- Seals a small plastic cap onto the flat top of a servo motor, against splashes.
- Datum: middle of the cap's lower front edge; y rearward, x across.
- Cap rim: 20.5 × 19.5, walls 1.5. Its rear corners are solid beyond x ±4.4 and y 12.7, with M2 screws at x ±8, y 16.8.
- The cap's feet hold it 0.55 above the metal and must touch it: front feet at x ±7.05 to 8.15, y 6.4 to 7.6; rear feet at x ±6 to 10, y 16.8 to 19.
- Keep open: the lead's strap, which stands on the metal at x ±8.1, y 2.1 to 5.9, solder joints out to x ±7.1 and y 12.4, and an earth core within x ±1.7, to y 14.2.
- A rubber neck round the lead presses on it at the front, y 0.1 to 2.1.
- Behind the cap, another lead's clamp stands on the motor from y 20.05, across x ±12.
- 50,000 pieces a year.

A flat ring of even thickness is cheapest cut from sheet with a steel-rule die. Soft closed-cell foam follows a painted surface under two small screws. At 0.8 mm thick it is squeezed to 0.55, about 31 %.

The webs are 2.5 mm wide, enough to handle and to cover the cap's 1.5 mm wall: misplaced by 0.5 mm, the ring still has 1 mm of the wall on it. The outline stands 1 mm outside the cap at the front and sides. At the rear it ends level with the cap, at y 19.5, 0.55 mm short of the other lead's clamp. The window is 17.5 mm wide, runs from y 1.5 to 13.1, and clears the front feet, the lead's strap and the solder joints by at least 0.6 mm. The lead's rubber neck bears on the front web over 1.4 mm of its 2 mm.

Webs of 3 mm would leave the front feet only 0.1 mm a side, the strap 0.1 to 0.15 mm, the joints 0.2 mm at the rear, and the clamp 0.05 mm. A steel-rule die does not cut foam that closely, so feet, strap or clamp could land on the ring instead of the metal, and the ring on the joints.

At the rear the ring does not go round the screws, where only thin strips would be left. It stops at y 15.6 and runs inside them, under the solid corners. A nook 6 mm wide in the middle, open to y 17, gives the earth core its way down. Round the nook the ring is 11 mm wide, clears the rear feet by 0.5 mm a side, and lies 1.1 mm under the solid corners. With 3 mm webs round a 5.5 mm nook it would be 11.5 mm wide and leave these feet only 0.25 mm a side, too close for the die as well.

The model, in OpenSCAD:

```openscad
// Cap gasket. Its underside, z = 0, lies on the metal, 0.55 below the cap's lower edge.

$fn = 96;
eps = 0.01;

CAP_W = 20.5;
CAP_SCREW = [8, 16.8];
GASKET_T = 0.8;
GASKET_LIP = 1;
GASKET_WEB = 2.5;  // the window clears the cap's front feet and the lead's strap by 0.6
GASKET_NOOK = [6, 17];  // for the earth core: its width and its end

// The outline and the window of the cap's gasket. It stops short of the rear screws, where the die would leave too thin a web
side = CAP_W / 2 + GASKET_LIP;
ledge = CAP_SCREW[1] - 1.2;
nook = GASKET_NOOK[0] / 2;
end = GASKET_NOOK[1];

// right half of each, as [x, y, corner radius]
outer = [
    [side, -GASKET_LIP, 2],
    [side, ledge, 0.5],
    [nook + GASKET_WEB, ledge, 0.5],
    [nook + GASKET_WEB, end + GASKET_WEB, 0.5]
];
window = [
    [side - GASKET_WEB, GASKET_WEB - GASKET_LIP, 0.5],
    [side - GASKET_WEB, ledge - GASKET_WEB, 0.5],
    [nook, ledge - GASKET_WEB, 0.5],
    [nook, end, 0.5]
];

function both_halves(half) = concat(
    half,
    [for (i = [len(half) - 1 : -1 : 0]) [-half[i][0], half[i][1], half[i][2]]]
);

function xy(c) = [c[0], c[1]];
function direction(from, to) = (xy(to) - xy(from)) / norm(xy(to) - xy(from));

// Polygon with square corners, inner or outer, each rounded to its own radius
module rounded(corners) {
    n = len(corners);
    polygon([
        for (i = [0 : n - 1])
            let (
                c = corners[i],
                r = c[2],
                u = direction(c, corners[(i + n - 1) % n]),
                v = direction(c, corners[(i + 1) % n]),
                centre = xy(c) + r * (u + v)
            )
            for (a = [0 : 360 / $fn : 90])
                centre - r * (v * cos(a) + u * sin(a))
    ]);
}

difference() {
    linear_extrude(GASKET_T)
        rounded(both_halves(outer));
    translate([0, 0, -eps])
        linear_extrude(GASKET_T + 2 * eps)
            rounded(both_halves(window));
}
```
